Eight motor leads leave a moving conduit and enter a robot's elbow through a cable gland. The insert must grip each lead there, so that no pull or twist reaches the plugs inside. The leads measure 9 mm once, 7 mm three times and 6 mm four times. The gland's seat is 37 mm across, with a 33 mm opening in its floor. When the upper gland is screwed home, its end, which has a 33 mm opening too, stands 8.5 mm above that floor. The conduit bends with the elbow's 240° of travel, oil mist gets in, and the place may reach 75 °C. 400 inserts are needed a year.

Rubber grips round leads without cutting them, and nitrile stands the oil. The insert is a plain disc with holes, so a water jet cuts it from sheet. Under a die, rubber this thick bulges and the small holes get hollow walls, which would cost them their grip.

It is 10 mm thick. The gland closes to 8.5 mm on the disc's rim, outside the two 33 mm openings, and squeezes that rim by 15%, which drives the rubber inward onto every lead. It is 38 mm across for a 37 mm seat, so it resists turning, and each hole is 0.5 mm smaller than its lead.

The thickest lead takes the middle and the other seven stand on an 11 mm radius. No two of the 7 mm leads are neighbours, which keeps at least 3.5 mm of rubber between holes. The outermost lead reaches 14.5 mm from the centre and clears the floor's opening of 16.5 mm radius.

The holes have no slits, for a firm grip, so the leads are threaded through before their plugs are fitted.

The part in CadQuery (millimetres):

```python
"""Gland insert."""

import math
import cadquery as cq

TRAVEL = {"J1": (-170, 170), "J2": (-90, 155), "J3": (-155, 85), "J4": (-200, 200), "J5": (-135, 135), "J6": (-360, 360)}


def circle(pcd, count, start=0):
    """The points of a bolt circle."""
    angles = [math.radians(start + 360 * k / count) for k in range(count)]
    return [(pcd / 2 * math.cos(a), pcd / 2 * math.sin(a)) for a in angles]


LEAD_D = {(axis, kind): d for axis, sizes in zip(TRAVEL, [(12, 8), (12, 8), (9, 6), (7, 6), (7, 6), (7, 6)]) for kind, d in zip(("power", "encoder"), sizes)}
CORE_R, CORE_START = 11, -26  # in the conduit and its gland the J3 power lead lies in the middle, and these round it
CORE = [("J3", "encoder"), ("J4", "power"), ("J4", "encoder"), ("J6", "encoder"), ("J5", "power"), ("J5", "encoder"), ("J6", "power")]
IN_CORE = {("J3", "power"): (0, 0)} | dict(zip(CORE, circle(2 * CORE_R, len(CORE), CORE_START)))
INSERT_D = 38
INSERT_T = 10
INSERT_GRIP = 0.5

profile = cq.Workplane("XY").circle(INSERT_D / 2)
for lead, place in IN_CORE.items():
    profile = profile.moveTo(*place).circle((LEAD_D[lead] - INSERT_GRIP) / 2)

result = profile.extrude(INSERT_T)
```
